We need the core of a tweeter's magnet system: it carries flux from the back of a ring magnet to the inside of a narrow ring gap. Take the pole's top face as datum.

- The magnet, 72 x 32 x 15 mm, is glued on with its lower face 20.5 mm below the datum.
- The gap's outer wall has a 26.5 mm bore. Its straight part runs from 0.4 to 4.6 mm below the datum, at about 1.4 T.
- A coil former of 25.7 mm bore slides over the pole and needs 0.2 mm a side.
- A plastic ring is glued into the pole's top by a hub of 11.8 mm, reaching 2 mm down.
- An M3 x 30 screw (head 5.5 mm) with a 6.2 x 0.8 mm spring washer comes from behind on the axis. Its tip must end 8.7 mm above the datum, and its head must not stick out.

There is 15.5 mm of room behind the magnet. Dry indoor use, at 80 °C. 20,000 a year.

Pole and back are one piece, so no joint between them interrupts the flux. At this volume I forge the piece from C10C, a soft low-carbon steel, and zinc plate it. Pole, centre hole and magnet seat are turned in one chucking, because they set the gap.

The pole is 25.3 mm, which gives the former its 0.2 mm a side. The gap carries 1.4 T × π × 26 × 4.2 mm = 0.48 mWb. Over the pole's 494 mm² that is just under 1 T before leakage, about half of what this steel can carry.

The back is 65 mm across and 9 mm thick, with its rear edge coned and rounded for the forging die. The 1.5 mm root radius stays well clear of the magnet's bore.

The 12 x 3 mm hole in the top leaves 0.1 mm a side for the hub's glue and 1 mm beneath it. A 7 mm counterbore, 9 mm deep, sinks the screw head and puts the tip at the right height. Chamfers of 0.4 mm lead the former and the hub in.

The model, in CadQuery:

```python
"""Yoke. Z = 0 is the rear face of the back; the datum, the pole's top face, is at Z = 29.5."""

import cadquery as cq

LEAD_IN = 0.4
M3_CLEAR = 3.4
BACK_D, BACK_T, BACK_EDGE_R = 65, 9, 2
BACK_FLAT_D, BACK_CONE_H = 44, 3.3
POLE_D, POLE_ROOT_R = 25.3, 1.5
HEAD_BORE_D, HEAD_BORE_H, PILOT_D, PILOT_DEPTH = 7, 9, 12, 3
MAGNET_H = 15
PLATE_T = 5.5
PLATE_Z = BACK_T + MAGNET_H
SEAT_Z = PLATE_Z + PLATE_T

# Back plate with its coned underside
yoke = (
    cq.Workplane("XZ")
    .polyline([(0, 0), (BACK_FLAT_D / 2, 0), (BACK_D / 2, BACK_CONE_H),
               (BACK_D / 2, BACK_T), (0, BACK_T)])
    .close()
    .revolve(360, (0, 0, 0), (0, 1, 0))
    .edges("%CIRCLE").edges(">>Z[1]").fillet(BACK_EDGE_R)
)

# Pole, with a fillet at its root
yoke = (
    yoke.faces(">Z").workplane()
    .circle(POLE_D / 2).extrude(SEAT_Z - BACK_T)
    .edges(cq.selectors.BoxSelector((-POLE_D, -POLE_D, BACK_T - 1),
                                    (POLE_D, POLE_D, BACK_T + 1), boundingbox=True))
    .fillet(POLE_ROOT_R)
)

# Pilot recess, with lead-ins on the pole tip and the recess mouth
yoke = (
    yoke.faces(">Z").workplane()
    .hole(PILOT_D, PILOT_DEPTH)
    .faces(">Z").edges().chamfer(LEAD_IN)
)

# Screw hole, counterbored from the back
yoke = (
    yoke.faces("<Z").workplane()
    .cboreHole(M3_CLEAR, HEAD_BORE_D, HEAD_BORE_H)
)

result = yoke
```
